The user pulls this knob up 3 mm, turns it to set air pressure, and pushes it down to lock it. It must click at both ends and not come off.

Datum is the top of the fixed plastic tower it covers; all is on one axis.

- Tower: 24.1 mm across. From 11.8 to 16.5 mm below the datum it narrows to 23 mm, under a 30 degree shoulder. A 30 mm neck begins at 16.5 mm.
- Two spring fingers rise 8 mm, with noses 24 mm across at 7.3 mm.
- 18 pointed teeth, 2.7 mm high and 1.2 mm wide, lie between 7.6 and 9.3 mm radius.
- The screw to be turned ends in a 5 mm square, from 2.3 mm below to 7.5 mm above.

Turning takes up to 0.3 N·m, with dry or painty fingers. We need 50,000 yearly.

Acetal suits a piece that slides, clicks and must snap on once. The knob is 28.8 mm across and 26.5 mm tall, with 12 flutes for grip. At 0.3 N·m the user's hand pushes on its rim with about 20 N.

Inside, a hub with a square socket drives the screw, and 4.5 mm of the square is still engaged when the knob is up. Six pointed ribs drop between the tower's teeth. Pulled up 3 mm they clear the teeth by 0.4 mm; pushed down they find a gap every 20 degrees.

Three barbs at the skirt's lower edge reach in to 23.5 mm and catch under the tower's shoulder. Between them the skirt can bend as it snaps on. A bead 23.5 mm across makes the finger noses click over it.

The flutes are formed by a sleeve that draws back first, so the skirt can spring outwards as barbs and bead strip off the core.

CAD program (FreeCAD, mm):

```python
"""Knob, pushed down. The brief's datum, the top of the tower, is at z = 52; z points up."""

from math import radians, sin, tan
import FreeCAD as App
import Part
from FreeCAD import Vector

SQUARE = 5
TOWER_D = 24.1
TOWER_TOP = 52
CATCH_Z = 40.3
CATCH_RAMP = 30
TEETH = 18
TOOTH_TO = 9.3
RIB_W = 1.1
POINT = 35
CLICK_D = 24
CLICK_Z = 59.3
CLICK = 0.25
CLICK_RAMP = 30
KNOB_D, KNOB_Z, KNOB_TOP, BAND_Z, KNOB_PULL, BARB_BORE, FLUTES = 28.8, 36, 62.5, 57.3, 3, 23.5, 12

O, Z = Vector(0, 0, 0), Vector(0, 0, 1)


def slope(angle):
    return tan(radians(angle))


def outline(corners):
    """A closed wire through corners (u, v) or (u, v, radius)."""
    points = [Vector(c[0], c[1], 0) for c in corners]
    bends = []
    for i, (u, v, *radius) in enumerate(corners):
        p = points[i]
        if radius:
            a = (points[i - 1] - p).normalize()
            b = (points[(i + 1) % len(points)] - p).normalize()
            half = a.getAngle(b) / 2
            reach = radius[0] / tan(half)
            middle = p + (a + b).normalize() * (radius[0] / sin(half) - radius[0])
            bends.append((p + a * reach, middle, p + b * reach))
        else:
            bends.append((p,))
    edges = []
    for i, bend in enumerate(bends):
        if len(bend) == 3:
            edges.append(Part.Arc(*bend).toShape())
        edges.append(Part.LineSegment(bend[-1], bends[(i + 1) % len(bends)][0]).toShape())
    return Part.Wire(edges)


def revolved(corners, start=180 / FLUTES, angle=360):
    """The outline in XZ, turned about the z axis from the angle start, by default the middle of a flute."""
    face = Part.Face(outline(corners)).rotated(O, Vector(1, 0, 0), 90).rotated(O, Z, start)
    return face.revolve(O, Z, angle)


def tapered(x, y, z, height, angle, radius=0):
    """A block about the z axis, x by y at height z, whose sides lean in by angle towards z + height."""
    ends = []
    for h in (0, height):
        inset = abs(h) * slope(angle)
        u, v = x / 2 - inset, y / 2 - inset
        rounding = (radius - inset,) if radius else ()
        corners = [(-u, -v, *rounding), (u, -v, *rounding), (u, v, *rounding), (-u, v, *rounding)]
        ends.append(outline(corners).translated(Vector(0, 0, z + h)))
    return Part.makeLoft(ends, True, True)


def pointed(r0, r1, width, base, tip):
    """A radial blade along x whose edge at height tip is a gable, so that it finds the gap between two others."""
    eaves = tip - width / 2 / slope(POINT) * (1 if tip > base else -1)
    root = width / 2 + abs(eaves - base) * slope(0.6)
    corners = [(-root, base), (root, base), (width / 2, eaves), (0, tip), (-width / 2, eaves)]
    wire = Part.makePolygon([Vector(r0, y, z) for y, z in corners + corners[:1]])
    return Part.Face(wire).extrude(Vector(r1 - r0, 0, 0))


def catch_face(r, z):
    """A point of the ramp on which the knob's barbs meet the tower."""
    return r, z + (r - BARB_BORE / 2) * slope(CATCH_RAMP)


r, bore, ceiling, barb, catch = KNOB_D / 2, TOWER_D / 2 + 0.3, KNOB_TOP - 2, BARB_BORE / 2, CATCH_Z - KNOB_PULL
bead, middle, half = CLICK_D / 2 - CLICK, CLICK_Z - KNOB_PULL / 2, KNOB_PULL / 2 - CLICK / slope(CLICK_RAMP) - 0.15

part = revolved([(0, KNOB_TOP), (r - 0.1, KNOB_TOP, 2), (r, BAND_Z), (r - 0.3, KNOB_Z, 0.4), (bore, KNOB_Z), (bore - 0.24, ceiling, 0.6), (0, ceiling)])
flank = 0.6 / slope(CLICK_RAMP)
part = part.fuse(revolved([(bead + 0.6, middle - half - flank), (bead, middle - half), (bead, middle + half), (bead + 0.6, middle + half + flank)]))

hook = [(bore + 0.3, KNOB_Z), (bore - 0.1, KNOB_Z), (barb, catch - 0.3), (barb, catch), catch_face(bore + 0.3, catch)]
for i in range(3):  # the skirt bends between three barbs
    part = part.fuse(revolved(hook, 45 + 120 * i, 30))

flute = tapered(1.7, 4.4, KNOB_Z, BAND_Z - KNOB_Z, 0.8).translated(Vector(r, 0, 0))
part = part.cut([flute.rotated(O, Z, 180 / FLUTES + 360 / FLUTES * i) for i in range(FLUTES)])

drop = ceiling - TOWER_TOP
# hub
part = part.fuse(tapered(SQUARE + 3.2, SQUARE + 3.2, ceiling, -drop, 0.6, 1))

# ribs that drop between the tower's teeth
rib = pointed(SQUARE / 2, TOOTH_TO + 1, RIB_W, ceiling, TOWER_TOP + 0.1).common(
    revolved([(0, ceiling), (TOOTH_TO, ceiling), (TOOTH_TO - drop * slope(0.8), TOWER_TOP), (0, TOWER_TOP)])
)
for i in range(TEETH // 3):
    part = part.fuse(rib.rotated(O, Z, 360 / (TEETH // 3) * i))

part = part.cut(tapered(SQUARE + 0.35, SQUARE + 0.35, ceiling - drop, drop, 0.6))

# label field
part = part.cut(tapered(13, 15, KNOB_TOP, -0.3, 10, 0.8))

result = part.removeSplitter()
Part.show(result)
```
